Behind the sloping end of an air conditioner's casing, 2.5 mm thick, a circuit board carries an infrared receiver, two lamps and a push switch, and this part brings their light and the button through the casing. Seen from the front, from the centre of a 33 × 13.5 opening for the receiver, the two 2.5 mm lamp holes are 9 to each side and 22 up, and the 6 mm button is 9.5 right and 14 up; the board's face lies about 19 mm behind the casing's outside at the opening and 37 at the lamps, and the button's 8 mm collar has its front 21.4 mm in front of the board. Draft widens the opening and the lamp holes by about 0.3 mm within the casing's wall. The board reaches from 15.5 left to 17 right of the opening's centre and from 6.4 below to 33.6 above it, and is screwed to two 5.8 mm posts in the casing, 10.5 to each side and 29.6 up. Indoor use; 200,000 a year.

One moulding in smoked polycarbonate replaces a window, two light pipes and a button guide. The smoke tint hides the board, and PC can be tinted so that infrared still passes.

A 1.5 mm plate lies against the inside of the casing. From it a plug fills the receiver opening flush, with about 0.4 mm of play a side. Two 3 mm light pipes run back to 1.5 mm from the board and end in front as 2.25 mm lenses.

Two 2.4 mm legs reach the board, so screwing down the board also holds the window, with no clips or glue. A sleeve with a 6.3 bore guides the button. It ends 0.4 mm short of the collar, so that tolerances can't hold the switch pressed. All features run square to the board, so the mould opens along one line.

The part in OpenSCAD (millimetres):

```openscad
/*
Display window. Receiver window and the two lamp lenses, in one smoked moulding.

The origin is the air conditioner's: x runs to the right from its middle, y back to the wall at y = 0, z up from its underside.
The centre of the receiver opening is at x = 365.5, z = 35.4, and the board's face at y = -161.6.
*/

$fn = 96;
eps = 0.01;

WALL = 2.5;
DRAFT = 0.6;
LEAN = tan(DRAFT);
FRONT = -208;
CREASE = [-205, 66.5];
BEND = [-179, 31];
BEND_R = 110;
PROFILE = [[0, 0], [-143, 8.4], BEND, CREASE, [FRONT, 81], [0, 81]];
WINDOW_X = [349, 382];
WINDOW_Z = [28.5, 42.3];
LAMPS = [[356.5, 57.5], [374.5, 57.5]];
LAMP_D = 2.5;
BUTTON = [375, 49.5];
BUTTON_D = 6;
DISPLAY_Y = -160;
DISPLAY_X = [350, 382.5];
BOARD_T = 1.6;
BUTTON_SEAT = -183;
BUTTON_PLAY = 0.4;

board = DISPLAY_Y - BOARD_T;

function middle(range) = (range[0] + range[1]) / 2;
function about(middle, size) = [middle - size / 2, middle + size / 2];

// direction of the outward normal of the edge from a to b
function normal(a, b) = atan2(b[1] - a[1], b[0] - a[0]) + 90;

// points of the arc that rounds the corner b between a and c
function rounded(a, b, c, r, steps = 40) =
    let (
        from = normal(a, b),
        to = normal(b, c),
        mean = (from + to) / 2,
        centre = b - r / cos((from - to) / 2) * [cos(mean), sin(mean)]
    )
    [for (i = [0:steps])
        let (t = from + (to - from) * i / steps)
        centre + r * [cos(t), sin(t)]];

// The room within the unit's lower front, d in from its outer face.
module inside(d) {
    translate([340, 0, 0])
        rotate([90, 0, 90])
            linear_extrude(50)
                offset(delta = -d)
                    polygon(concat(
                        [PROFILE[0], PROFILE[1]],
                        rounded(PROFILE[1], BEND, CREASE, BEND_R),
                        [for (i = [3:5]) PROFILE[i]]
                    ));
}

// A block that has its sizes at y and narrows by the draft toward the front.
module drafted(xs, zs, y, length) {
    size = [xs[1] - xs[0], zs[1] - zs[0]];
    narrowing = 2 * LEAN * length;
    translate([middle(xs), y, middle(zs)])
        rotate([90, 0, 0])
            linear_extrude(length, scale = [1 - narrowing / size[0], 1 - narrowing / size[1]])
                square(size, center = true);
}

// Widens by the draft from start, to the back (way = 1) or to the front (way = -1).
module cone(start, way, length, d) {
    translate(start)
        rotate([-90 * way, 0, 0])
            cylinder(h = length, d1 = d, d2 = d + 2 * LEAN * length);
}

module flange() {
    difference() {
        drafted([WINDOW_X[0] - 2, WINDOW_X[1] + 2], [WINDOW_Z[0] - 1, LAMPS[0][1] + 4], -150, 60);
        inside(WALL + 1.5);
    }
}

module pane() {
    difference() {
        drafted(about(middle(WINDOW_X), 32.8), about(middle(WINDOW_Z), 13.3), -165, 35);
        inside(WALL + eps);
    }
}

module window() {
    difference() {
        union() {
            // in the unit's openings, flush with its outer face
            intersection() {
                inside(0);
                union() {
                    pane();
                    for (p = LAMPS)
                        cone([p[0], -200, p[1]], 1, 8, LAMP_D - 0.25);
                }
            }

            // behind the unit's wall
            intersection() {
                inside(WALL);
                union() {
                    flange();

                    for (p = LAMPS)
                        cone([p[0], board - 1.5, p[1]], -1, 36, 3);

                    for (x = [DISPLAY_X[0] + 2, DISPLAY_X[1] - 2.5]) // legs on the board
                        cone([x, board, 44], -1, 30, 2.4);

                    // the play keeps tolerances from holding the switch down
                    cone([BUTTON[0], BUTTON_SEAT - BUTTON_PLAY, BUTTON[1]], -1, 14, 9.5);
                }
            }
        }
        cone([BUTTON[0], BUTTON_SEAT, BUTTON[1]], -1, 20, BUTTON_D + 0.3);
    }
}

window();
```
